- One sits on each end of a toy gearbox's output shaft. It turns in the gearbox wall and drives the limbs of walking models. In the station model the lower one carries 108 g and holds the foot.
- Datum: the wall's outer face and the shaft axis.
- Wall: 1.3 mm thick, with a 4.6 mm hole, split through the axis so that the shaft is laid in.
- Shaft: steel hexagon, 2 mm across flats, ending 1.0 mm outside the lower wall and 1.4 mm outside the upper one.
- Inside, a gear's sleeve 5.2 mm across ends about 3.5 mm from the datum.
- Foot: starts 2.7 mm out. It has a 3.96 mm socket, 6.4 mm deep and 5 mm off the axis, wider behind, and a 2.5 mm bore on the axis, 3 mm deep.
- Torque: 9 mN m at stall, at up to 87 rpm.
- Room: 18 mm radius, 11.8 mm outward. Fixed parts begin 4.3 mm out beyond a 10 mm radius.
- 400,000 a year.

Friction matters most, since a tiny solar motor turns this joint. The hub, 4.4 mm across, is itself the journal. A low shoulder only 6.4 mm across takes the weight, so the drag is 0.3 x 1.06 N x 2.7 mm = 0.9 mN m, a tenth of the stall torque.

The disc is moulded ABS, 29 mm across and 2.3 mm thick. Its blind hexagonal bore is 0.03 mm tight on the shaft, whose end meets the floor. Two small tabs on the hub lie behind the gearbox wall and keep the disc in. They need no snap, because the wall closes round them.

The crank peg is 4 mm across and 8 mm long. A round-bottomed slit runs its whole length, so the halves bend gently and their barbs catch behind the socket. A nub on the axis keys the foot. Windows through the disc let straight tool blades form the backs of the tabs and barbs. The tabs and their blades are only 1.5 mm wide, so that the flat blade meets the round hub over its whole width. At 2.4 mm the blade's corners would stand 0.2 mm off the hub and leave a gap between shoulder and tab that no tool reaches; filled with plastic, it would make the hub 4.75 mm across, which jams in the 4.6 mm hole. A sunk arrow shows the crank's phase when a walker is built.

CAD program (CadQuery, mm):

```python
"""Crank disc. Its hub is the journal of the output shaft, and two tabs keep it in the gearbox; the crank peg lies on +x.
z = 0 is the disc's inner face, 0.4 mm outside the lower wall and 0.8 mm outside the upper one; +z points outward."""

import math
import cadquery as cq

WALL = 1.3
DRAFT = 0.75  # degrees
ON_HEX = 0.03
GRIP_L = 3  # length of a fit that has no draft
SEAM = 0.05  # gap between pieces that are clipped together
LEAD_IN, FUNNEL = 0.3, 0.5  # chamfers: the usual one, and where a shaft must find its hole out of sight
SLIT = 1.1  # of the split crank peg
FAR = 70  # beyond every piece
HEX_AF, HEX_L, HEX_Z = 2, 32.4, 0.2
SLEEVE_BORE = 2.7

PEG_WINDOW = 1.1
DISC_D, DISC_T, DISC_RIBS, DISC_RIB_D = 29, 2.3, 36, 1.1
UPPER_DISC_Z = HEX_Z + 15.6
DISC_HUB_D, DISC_HUB_L, SHOULDER_D, SHOULDER_H, NUB_D, NUB_H = 4.4, 4, 6.4, 0.35, 2.4, 1.5
CRANK_R, CRANK_D, CRANK_L, CRANK_GRIP, CRANK_BARB, CRANK_BARB_W = 5, 4, 8, 6.4, 0.3, 2
DISC_WINDOW, DISC_TAB = (-2, 2, 3.4, 5.6), (-0.75, 0.75, 2, 3.2)  # the corners of a wider tab's flat blade would stand off the round hub
ARROW_SHAFT = (-1.3, 1.3, 7, 10)  # runs into the head
ARROW_HEAD = [(3, 9.4), (0, 12.2), (-3, 9.4)]


def drafted(x0, x1, y0, y1, start, end, draft=DRAFT):
    """A rectangle extruded along z. It narrows by the draft toward its end."""
    taper = abs(end - start) * math.tan(math.radians(draft))
    return (
        cq.Workplane("XY", origin=((x0 + x1) / 2, (y0 + y1) / 2, start))
        .rect(x1 - x0, y1 - y0)
        .workplane(offset=end - start)
        .rect(x1 - x0 - 2 * taper, y1 - y0 - 2 * taper)
        .loft(ruled=True)
    )


def rod(d, start, end, draft=DRAFT, lead_in=0):
    """A round pin or hole along z, which narrows toward its end."""
    length = abs(end - start)
    tip = d / 2 - length * math.tan(math.radians(draft))
    direction = cq.Vector(0, 0, math.copysign(1, end - start))
    body = cq.Workplane(obj=cq.Solid.makeCone(d / 2, tip, length, cq.Vector(0, 0, start), direction))
    return body.faces(">Z" if end > start else "<Z").chamfer(lead_in) if lead_in else body


def peg(d, start, end):
    """Fits near its root, and tapers toward its tip."""
    step = start + math.copysign(GRIP_L, end - start)
    root = cq.Workplane("XY", origin=(0, 0, start)).circle(d / 2).extrude(step - start)
    return root.union(rod(d, step, end, 2, LEAD_IN))


def hex_bore(start, end):
    bore = cq.Workplane("XY", origin=(0, 0, start)).polygon(6, 2 * (HEX_AF - ON_HEX) / math.sqrt(3)).extrude(end - start)
    return bore.union(rod(SLEEVE_BORE, start, start + FUNNEL, 45))


def tab_windows():
    """The blades that form the backs of a disc's tabs leave through these."""
    x0, x1, near, far = DISC_TAB
    return drafted(x0, x1, near + SEAM, far + 0.4, WALL - DISC_HUB_L, DISC_T, -0.5).mirror("XZ", union=True)


def crank_windows():
    """The blades that form the backs of the crank peg's barbs leave through these."""
    near = math.sqrt(CRANK_D ** 2 - CRANK_BARB_W ** 2) / 2 + SEAM
    x0, x1 = CRANK_R - CRANK_BARB_W / 2, CRANK_R + CRANK_BARB_W / 2
    return drafted(x0, x1, near, near + PEG_WINDOW, DISC_T + CRANK_GRIP, 0, -0.5).mirror("XZ", union=True)


def crank_peg():
    """A long split peg. Its halves spring along y from a round-bottomed slit, by 1.2 % of strain, and their barbs catch behind the foot's socket."""
    catch, top = DISC_T + CRANK_GRIP, DISC_T + CRANK_L
    crest, over = catch + CRANK_BARB + SEAM, CRANK_D + 2 * CRANK_BARB
    barbs = (
        cq.Workplane("XZ")
        .polyline([(0, catch), (CRANK_D / 2 - SEAM, catch), (over / 2, crest), (over / 2, crest + 0.2), (CRANK_D / 2 - 0.3, top), (0, top)])
        .close()
        .revolve(360, (0, 0, 0), (0, 1, 0))
        .intersect(cq.Workplane("XY").box(CRANK_BARB_W, FAR, FAR))
    )
    return peg(CRANK_D, DISC_T, top).union(barbs).translate((CRANK_R, 0, 0))


disc = (
    cq.Workplane("XY")
    .circle(DISC_D / 2)
    .extrude(DISC_T)
    .polarArray(DISC_D / 2 + 0.1, 180 / DISC_RIBS, 360, DISC_RIBS)
    .circle(DISC_RIB_D / 2)
    .cutBlind(DISC_T)
)
disc = (
    disc.union(cq.Workplane("XY").circle(SHOULDER_D / 2).extrude(-SHOULDER_H))
    .union(peg(DISC_HUB_D, 0, -DISC_HUB_L))
    .union(rod(NUB_D, DISC_T, DISC_T + NUB_H, lead_in=LEAD_IN))
    .union(crank_peg())
)

slit = (
    cq.Workplane("YZ", origin=(CRANK_R - CRANK_D / 2 - 0.1, 0, 0))
    .polyline([
        (-SLIT / 2, DISC_T - SLIT / 2),
        (SLIT / 2, DISC_T - SLIT / 2),
        (SLIT / 2 + 0.1, DISC_T + CRANK_L + 1),
        (-SLIT / 2 - 0.1, DISC_T + CRANK_L + 1),
    ])
    .close()
    .extrude(CRANK_D + 0.2)
    .edges("|X and <Z")
    .fillet(0.5)
)
disc = disc.cut(slit).cut(crank_windows())
disc = disc.cut(drafted(*DISC_WINDOW, DISC_T, 0).mirror("XZ", union=True)).cut(tab_windows())

x0, x1, near, far = DISC_TAB
tab = drafted(x0, x1, near - 0.3, far, WALL - DISC_HUB_L, -DISC_HUB_L)
disc = disc.union(tab).union(tab.mirror("XZ"))

# shows the crank's phase in the walkers
arrow = (
    cq.Workplane("XY", origin=(0, 0, DISC_T))
    .polyline(ARROW_HEAD)
    .close()
    .extrude(-0.5, taper=DRAFT)
    .union(drafted(*ARROW_SHAFT, DISC_T, DISC_T - 0.5))
)
disc = disc.cut(arrow)
disc = disc.cut(hex_bore(-DISC_HUB_L, HEX_Z + HEX_L / 2 - UPPER_DISC_Z))

result = disc
```
